Near the upper end of each half of an unmanned aircraft's tail, a rib keeps the two 1.5 mm plastic skins in shape and backs a rudder hinge that lies against its side; with x measured aft from the leading edge at this rib, an 18 mm round spar passes at x 37.5 on the chord line and an upright web stands with its front face at x 154.5. The outer section is NACA 0014 with a chord of 249.5 mm. Air loads and hinge together bring about 50 N, and 24 ribs a year are needed.

Fifty newtons is little, so the rib is chosen for glue area and low weight. Birch plywood of 6 mm gives the skins an edge wide enough to bond to, and the hinge a flat face. A laser cuts it without tools.

The outline follows the section 1.7 mm inside the outer surface: 1.5 for the skin and the rest for glue. I take the section at the rib's narrower face, since the tail tapers and the wider one would hold the skins apart. The rear end is cut square, to butt against the web.

The spar's hole is 18.3 mm, so that the rib threads on and can be glued. Behind it a slot of 52 x 12 mm takes out wood near the middle, where it works least. Ahead of the spar there is too little room for another opening.

CAD program (FreeCAD, mm):

```python
"""Tail rib 4. Here x runs aft from the aircraft's nose; the leading edge at this rib lies at x 3425.5."""

import math
import FreeCAD as App
import Part
from FreeCAD import Vector

WIDE_BOND = 0.18  # glue line
# Tail panel, NACA 0014
Y0, Y1 = 106, 762
LE0, LE1 = 3340, 3429
TE, CUT = 3675, 3591
TOP, BOTTOM = 12.5, -12.5
THICK = 0.14
HINGE, NOSE = 3597, 10.5
SKIN = 1.5
RIB, WEB, WEB_GAP = 6, 4, 2.5  # plywood ribs, rear spar web, its gap to the moving surface
TAIL_RIBS = (268, 408, 596, 736)
TAIL_LOOM_X = 3481
TAIL_SPAR_X = 3463
TAIL_SPAR_DIAMETER = 18


def steps(start, end, count):
    return [start + (end - start) * k / count for k in range(count + 1)]


def aerofoil(u, chord, thick, face):
    """Height of the upper (1) or lower (-1) face of a four-digit NACA section, at the share u of its chord."""
    half = 5 * thick * (0.2969 * math.sqrt(u) - 0.126 * u - 0.3516 * u ** 2 + 0.2843 * u ** 3 - 0.1015 * u ** 4)
    return chord * face * half


def panel_point(y, t, face, inset=0):
    """Point on a skin, laid flat; t runs from 0 at the leading edge to 1 at the cove."""
    def on_rib(le, t):
        chord, reach = TE - le, CUT - le
        height = lambda u: aerofoil(u * reach / chord, chord, THICK, face)
        return Vector(le + reach * t * t, height(t * t) + ((TOP if face > 0 else BOTTOM) - height(1)) * t ** 4, 0)

    def inside(le):
        if t == 0:
            return Vector(le + inset, 0, 0)
        way = (on_rib(le, t + 0.001) - on_rib(le, t - 0.001)).normalize()
        inward = Vector(0, -1 / way.x, 0) if t == 1 else Vector(way.y, -way.x, 0)
        return on_rib(le, t) + inward * (face * inset)

    share = (y - Y0) / (Y1 - Y0)
    return inside(LE0) * (1 - share) + inside(LE1) * share


def panel_edge(y, face, inset=0):
    points = [panel_point(y, t, face, inset) for t in steps(0, 1, 16)]
    curve = Part.BSplineCurve()
    curve.interpolate(Points=points, Parameters=[float(k) for k in range(17)])
    return curve.toShape()


def section_face(y, inset=0):
    """A panel's section, laid flat: x along the chord, y up."""
    rear = Part.LineSegment(panel_point(y, 1, 1, inset), panel_point(y, 1, -1, inset)).toShape()
    return Part.Face(Part.Wire([panel_edge(y, 1, inset), rear, panel_edge(y, -1, inset)]))


def window(x, y, width, height, radius=15):
    hole = Part.makeBox(width, height, 2 * RIB, Vector(x - width / 2, y - height / 2, -RIB))
    corners = [e for e in hole.Edges if e.BoundBox.ZLength > RIB]
    return hole.makeFillet(min(radius, width / 2 - 0.5, height / 2 - 0.5), corners)


def web_x():
    """The rear spar web's front face."""
    return HINGE - NOSE - WEB_GAP - WEB


def rib(y, holes):
    """A rib, cut to the skins' inside at its narrower face."""
    section = section_face(y + RIB / 2, SKIN + WIDE_BOND)
    section.translate(Vector(0, 0, -RIB / 2))
    plate = section.extrude(Vector(0, 0, RIB))
    plate = plate.cut(Part.makeBox(100, 200, 2 * RIB, Vector(web_x(), -100, -RIB)))
    for hole in holes:
        plate = plate.cut(hole)
    return plate


y = TAIL_RIBS[3]

holes = [
    Part.makeCylinder(TAIL_SPAR_DIAMETER / 2 + 0.15, 2 * RIB, Vector(TAIL_SPAR_X, 0, -RIB)),
    window(TAIL_LOOM_X + 22, 0, 52, 12),
]

result = rib(y, holes)
Part.show(result)
```
